Closing the belly of a folding quadcopter, this piece also carries the lower ends of both rear arm hinges. From the centre plane, a cross datum (nose negative) and the ground, it meets the body at z 19.3, with half-widths of 19 mm from y -44 to 0, 16.6 from 8 to 24, 34 at 45 and 15.7 at 62; screws rise at (±10.5, -36.5) to z 28 and at (±20.7, 35.6) to z 19.3, and others come down at (±18.1, 54.6); 2.4 mm notches in the body's floor at (±22.3, 54) can take pegs. Arm hubs, 11 mm across with 4.2 mm bores, turn at (±26, 48) on z 11.3, from 34° behind square to 125.4° further forward, each clicked by a 17.2 x 6.6 x 0.25 mm leaf 5.85 mm inboard; it stops each arm at both ends, open against 20 N at 88 mm, and carries the battery (z 19.5; 30.2 mm wide, its lower edges chamfered 2 mm), a 1 W video module (0, -20.5, 12.5) and a downward camera (0, 10, 12.5); the nose camera's leads come in at (-16, -44), z 15 to 17.6; 100,000 a year.

One PC/ABS moulding can form the skin, the hinge posts and the module bosses together, so these needn't be aligned with each other at assembly. Walls are 1.0 mm.

Each hub turns on a 4 mm post, 2.4 mm high with a lead-in, and lies on a ring round it. Two slotted posts beside it hold the leaf by its ends.

The open stop is the hard part. The arm bears on the slot's rear edge with a lever of 6.3 mm at most, so 20 N at 88 mm becomes at least 20 x 88 / 6.3 = 280 N. A buttress backs that edge, a 2.2 mm peg ties it to the body, and two cross ribs join the hinges. Even so, in ABS, which yields at about 45 MPa, I'd expect the tail to be overloaded near 18 N, 2 N short. The cover is therefore moulded in a PC/ABS that yields at 55 MPa or more: 18 x 55 / 45 = 22 N, which meets the 20 N. It comes out about 1 g heavier than in ABS, and the material must be dried well, moulded hotter and bought in an easy-flowing grade for the 1.0 mm walls.

Hollow towers take the screws from below, and two long ribs carry the battery. Four slots let air in under the video module, and a 5.4 mm hole serves the camera.

The part in CadQuery (millimetres):

```python
"""Bottom cover, moulded in a PC/ABS that yields at 55 MPa or more, for the arms' open stops."""

import math
import cadquery as cq

WALL = 1.0  # mouldings
DRAFT = math.tan(math.radians(1))
RIB_DRAFT = math.tan(math.radians(0.7))
SHUT_OFF = math.tan(math.radians(3))  # edges at which the halves of a mould shut on each other
CORNER_R, BEND_R, ROOT_R = 0.5, 0.7, 0.3  # inside mouldings: from floor to wall, from wall to wall, and round the roots of ribs and bosses
FAR = 200  # beyond everything
BELLY_Z = 8
WAIST_Z = 19.3
CHIN_Y = -44
HIP_Y = 24
TAIL_Y = 61.5
HIP = [(19, 26.5), (31, 37), (34, 45), (31.5, 51), (25, 55.5), (16, 60.6)]
CHIN = [(19, CHIN_Y), (19, 0), (16.6, 8), (16.6, HIP_Y)]
BELLY = [*CHIN, (20.3, HIP_Y), (20.2, 27.6), *HIP[1:5], (18.2, 59.3), (15.7, 62)]
REAR = dict(hinge=(26, 48, 7.5), angle=34, offset=5.5)
ARM_HALF = 4.2
HUB_R = 5.5
HUB_Z0 = 3.8
RUN = 0.2
LEAD_IN = 0.5
STUB_D, STUB_H, STUB_SEAT = 4, 2.4, 6.4  # the moulded post that each hub turns on
LEAF_L, LEAF_T, LEAF_H, LEAF_Z, LEAF_SPAN, LEAF_SLOT = 17.2, 0.25, 6.6, 4.8, 15.6, 1  # detent spring
LEAF_R, LEAF_ANGLE, LEAF_FLANK = 1.2, 40, 0.4  # its nose: inner radius, slope, straight between the bends
NOTCH_DEPTH = 0.35
PRELOAD = 0.3
LEAF_BUMP = (2 * LEAF_R + LEAF_T) * (1 - math.cos(math.radians(LEAF_ANGLE))) + LEAF_FLANK * math.sin(math.radians(LEAF_ANGLE))
LEAF_AT = HUB_R - NOTCH_DEPTH - PRELOAD + LEAF_BUMP + LEAF_T / 2
STOP_PEG, STOP_PEG_D = (22.3, 54), 2.2  # ties each rear stop to the main body
FLOOR_SCREW = (18.1, 54.6)
CHEEK_X0 = 13.1
CHEEK_X1 = 18.8
CHEEK_MID = (CHEEK_X0 + CHEEK_X1) / 2
BIG, SMALL = dict(pilot=1.3, hole=2, boss=3.6, sink=3.7), dict(pilot=1.1, hole=1.7, boss=3, sink=3.1)
SOCKET_H = 0.8  # each boss stands in a socket on its tower
CHIN_SCREW = (10.5, -36.5, 28)
HIP_SCREW = (20.7, 35.6, WAIST_Z)
SEAT_T = 1.1
PACK_HALF = 15.1
PACK_Z0 = 19.5
PACK_KEY = 2
RAIL_X = 10
VIDEO_AT, VIDEO_SCREWS = (0, -20.5, 12.5), [(7.5, -28.5), (-7.5, -12.5)]
FLOW_AT, FLOW_SCREWS = (0, 10, 12.5), [(0, 3.5), (0, 16.5)]


def inset(points, t):
    """An anticlockwise polygon with every side moved inward by t."""
    moved = []
    for a, b, c in zip(points[-1:] + points[:-1], points, points[1:] + points[:1]):
        (ux, uy), (vx, vy) = [((p[1] - q[1]) / math.dist(p, q), (q[0] - p[0]) / math.dist(p, q)) for p, q in ((a, b), (b, c))]
        k = t / (1 + ux * vx + uy * vy)
        moved.append((b[0] + k * (ux + vx), b[1] + k * (uy + vy)))
    return moved


def twins(*corners):
    """These corners of the +x half of an outline, and their mirror images."""
    return [*corners, *(-1 - k for k in corners)]


def both(half):
    """A whole outline from its +x half."""
    return [*half, *((-x, y) for x, y in half[::-1] if x)]


def outline_wire(points, r=0.0, corners=()):
    """A closed outline through points in space, with a radius at these of its corners."""
    wire = cq.Wire.makePolygon(points, close=True)
    if not (r and corners):
        return wire
    face = cq.Face.makeFromWires(wire)
    vertices = face.Vertices()
    return face.fillet2D(r, [min(vertices, key=lambda v: math.dist(v.toTuple(), points[k])) for k in corners]).outerWire()


def prism(points, *levels, r=0.0, corners=()):
    """A polygon drawn through levels (z, inset), with a radius at these of its corners."""
    return cq.Solid.makeLoft([outline_wire([(x, y, z) for x, y in inset(points, t)], r, corners) for z, t in levels], True)


def block(x0, x1, y0, y1, z0, z1):
    (x0, x1), (y0, y1), (z0, z1) = sorted((x0, x1)), sorted((y0, y1)), sorted((z0, z1))
    return cq.Solid.makeBox(x1 - x0, y1 - y0, z1 - z0, cq.Vector(x0, y0, z0))


def rib(x0, x1, y0, y1, root, tip, draft=RIB_DRAFT):
    """A block of these sizes at its tip, with draft from its root."""
    (x0, x1), (y0, y1) = sorted((x0, x1)), sorted((y0, y1))
    return prism([(x0, y0), (x1, y0), (x1, y1), (x0, y1)], (root, -draft * abs(tip - root)), (tip, 0))


def rod(root, tip, d, draft=RIB_DRAFT):
    """A boss or core pin between two points, d across at its tip."""
    start = cq.Vector(*root)
    way = cq.Vector(*tip) - start
    if draft:
        return cq.Solid.makeCone(d / 2 + draft * way.Length, d / 2, way.Length, start, way)
    return cq.Solid.makeCylinder(d / 2, way.Length, start, way)


def post(x, y, root, tip, d, draft=RIB_DRAFT):
    return rod((x, y, root), (x, y, tip), d, draft)


def on_level(edges, z):
    """Those of the edges that lie in one level."""
    return [e for e in edges if all(abs(e.positionAt(u).z - z) < 0.001 for u in (0, 0.5, 1))]


def rooted(floor, *solids, way=1, r=ROOT_R):
    """Ribs and bosses that stand on a level floor (1) or hang from it (-1), each with a radius round its root."""
    land = block(-FAR, FAR, -FAR, FAR, floor, floor - way * FAR)
    joined = [solid.fuse(land) for solid in solids]
    return [s.fillet(r, [e for e in on_level(s.Edges(), floor) if e.Length() < FAR]).cut(land) for s in joined]


def along(profile):
    """A front profile (x, z) drawn lengthwise."""
    return cq.Workplane("XZ").polyline(profile).close().extrude(FAR, both=True).val()


def pair(*shapes):
    """These shapes on both sides."""
    return [*shapes, *(s.mirror("YZ") for s in shapes)]


def belly(t=0.0, r=0.0):
    """The bottom cover, with a chamfer round its floor and a radius in its square corners."""
    lean, knee = 2 * DRAFT, BELLY_Z + 2 + t / 3
    return prism(both(BELLY), (BELLY_Z + t, t * 0.6 + 1.4), (knee, t + lean * (WAIST_Z - knee)), (WAIST_Z + t, t - lean * t), r=r, corners=twins(0, len(CHIN)))


def tower(x, y, root, seat, screw=BIG, socket=SOCKET_H):
    """A hollow tower from which a sunk screw reaches up into a boss: the tower, and what is cut from it."""
    body = post(x, y, root, seat + socket, screw["sink"] + 2 * WALL)
    bores = [post(x, y, root - 2, seat - SEAT_T, screw["sink"]), post(x, y, root, seat + 1, screw["hole"], 0)]
    return body, bores + ([post(x, y, seat + socket + 1, seat, screw["boss"] + RUN, 0.1)] if socket else [])


def boss(x, y, root, tip, screw=BIG, depth=5.5):
    """A screw boss with its pilot hole and lead-in: the boss, and what is cut from it."""
    way = math.copysign(1, root - tip)
    lead_in = post(x, y, tip - 0.1 * way, tip + 0.3 * way, screw["pilot"] - 0.1, 0.8)
    return post(x, y, root, tip, screw["boss"]), [post(x, y, tip, tip + way * depth, screw["pilot"], 0), lead_in]


def hinge_seat(arm, root):
    """The stub of a hinge, the ring that its hub lies on and the two slotted posts of its detent spring, standing at root: the solids, and what is cut from them."""
    x, y, z = arm["hinge"]
    back, top, floor, seat = x - LEAF_AT - LEAF_T / 2, z + LEAF_Z + LEAF_H - 0.6, z + LEAF_Z, z + HUB_Z0
    posts = [rib(back - 1.5, back + LEAF_SLOT + 0.9, y + s * LEAF_SPAN / 2, y + s * (LEAF_L / 2 + 1.2), root, top) for s in (1, -1)]
    slot = rib(back, back + LEAF_SLOT, y - LEAF_L / 2 - 0.15, y + LEAF_L / 2 + 0.15, top + 1, floor, 0.009)
    ring = post(x, y, root, seat, 2 * HUB_R - 0.1).cut(post(x, y, seat + 1, root - 1, STUB_SEAT + 2.2))
    stub = [post(x, y, root, seat, STUB_SEAT), post(x, y, seat, seat + STUB_H - LEAD_IN, STUB_D, 0), post(x, y, seat + STUB_H - LEAD_IN, seat + STUB_H, STUB_D - 2 * LEAD_IN, 1)]
    return [*posts, *stub], ring, [slot, post(x, y, seat + STUB_H + 1, root + 0.6, 1.4)]


def arm_place(arm, side):
    x, y, z = arm["hinge"]
    return cq.Location(cq.Vector(side * x, y, z), cq.Vector(0, 0, 1), side * arm["angle"])


def on_arm(arm, side, x, y, z):
    """A point of an arm in the product."""
    return (arm_place(arm, side) * cq.Location(cq.Vector(side * x, y, z))).toTuple()[0]


def rear_slot(floor=REAR["hinge"][2] + HUB_Z0 - 0.4):
    """The gap in the left bulge that the rear arm swings in; its rear edge is the arm's open stop."""
    half, offset = ARM_HALF - DRAFT * HUB_Z0, REAR["offset"]
    corners = [(25, 28), (42, 28), (42, 62), on_arm(REAR, 1, 9, offset + half, 0)[:2], on_arm(REAR, 1, 0, half, 0)[:2], (25, 41)]
    return prism(corners, *((z, SHUT_OFF * (REAR["hinge"][2] + HUB_Z0 - z)) for z in (floor, WAIST_Z + 1)))


def cover_towers():
    root = BELLY_Z + 0.5
    return [t for s in (1, -1) for t in (tower(s * CHIN_SCREW[0], CHIN_SCREW[1], root, CHIN_SCREW[2]), tower(s * HIP_SCREW[0], HIP_SCREW[1], root, HIP_SCREW[2], socket=0))]


def lead_notch(floor=13.8):
    """Where the nose camera's leads come in through the front wall, on the right (-x)."""
    return rib(-CHEEK_MID - 1.5, -CHEEK_MID + 1.5, CHIN_Y - 2, CHIN_Y + 2, WAIST_Z + 1, floor, SHUT_OFF)


def battery_key():
    """A wedge in the left lower corner of the battery's mouth: a pack that is upside down meets it at once."""
    x, z, size = PACK_HALF + 0.2, PACK_Z0, PACK_KEY
    wedge = along([(x - size - 0.1, BELLY_Z), (x + 1, BELLY_Z), (x + 1, z + size - 0.4), (x - 0.3, z + size - 0.4), (x - size - 0.1, z - 0.2)])
    outside = block(0, FAR, 0, FAR, 0, WAIST_Z).cut(belly(WALL / 2))
    return wedge.intersect(rib(x - size, x - 0.1, TAIL_Y - 2.2, TAIL_Y - 0.1, BELLY_Z + 0.5, z + size).cut(outside))


root, floor = BELLY_Z + 0.5, BELLY_Z + WALL
seats, ring, seat_holes = hinge_seat(REAR, root)
bosses = cover_towers() + [boss(x, y, root, VIDEO_AT[2], SMALL, 3.7) for x, y in VIDEO_SCREWS + FLOW_SCREWS] + [boss(x, y, root, WAIST_Z, SMALL, 6) for x, y in both([FLOOR_SCREW])]
x, y, _ = REAR["hinge"]
buttress = rib(21.2, x, 52, 59, root, WAIST_Z).cut(post(x, y, WAIST_Z + 1, BELLY_Z, 2 * HUB_R + 0.4))  # behind the arm's open stop
ties = [rib(-19.5, 19.5, tie - 0.55, tie + 0.55, root, BELLY_Z + 3.5) for tie in (28, 44)]  # they tie the rear hinges together
room = belly(WALL, BEND_R)
room = room.fillet(CORNER_R, on_level(room.Edges(), floor))

cover = belly().cut(room).clean()
cover = cover.fuse(*pair(*(s.intersect(belly(WALL / 2)) for s in (buttress, *rooted(floor, post(x, y, root, BELLY_Z + 2, 17)))), post(*STOP_PEG, WAIST_Z - 1, WAIST_Z + WALL, STOP_PEG_D))).clean()
cover = cover.cut(*pair(rear_slot()), lead_notch()).clean()
cover = cover.fuse(*pair(*(s.intersect(belly(WALL / 2)) for s in (*seats, ring)), battery_key(), *rooted(floor, rib(RAIL_X - 0.45, RAIL_X + 0.45, -7, 58, root, PACK_Z0)))).clean()
cover = cover.fuse(*(s.intersect(belly(WALL / 2)) for s in rooted(floor, *ties))).clean()
cover = cover.fuse(*rooted(floor, *(b for b, _ in bosses))).clean()
cover = cover.cut(*pair(*seat_holes), *(h for _, holes in bosses for h in holes)).clean()

# flow camera, and the cooling inlet under the video module
flow_hole = cq.Workplane("XY", origin=(*FLOW_AT[:2], BELLY_Z)).circle(2.7).extrude(WALL)
inlet = cq.Workplane("XY", origin=(*VIDEO_AT[:2], BELLY_Z)).rarray(2.6, 1, 4, 1).slot2D(16, 1.2, 90).extrude(WALL)

result = cq.Workplane(obj=cover).cut(flow_hole).cut(inlet)
```
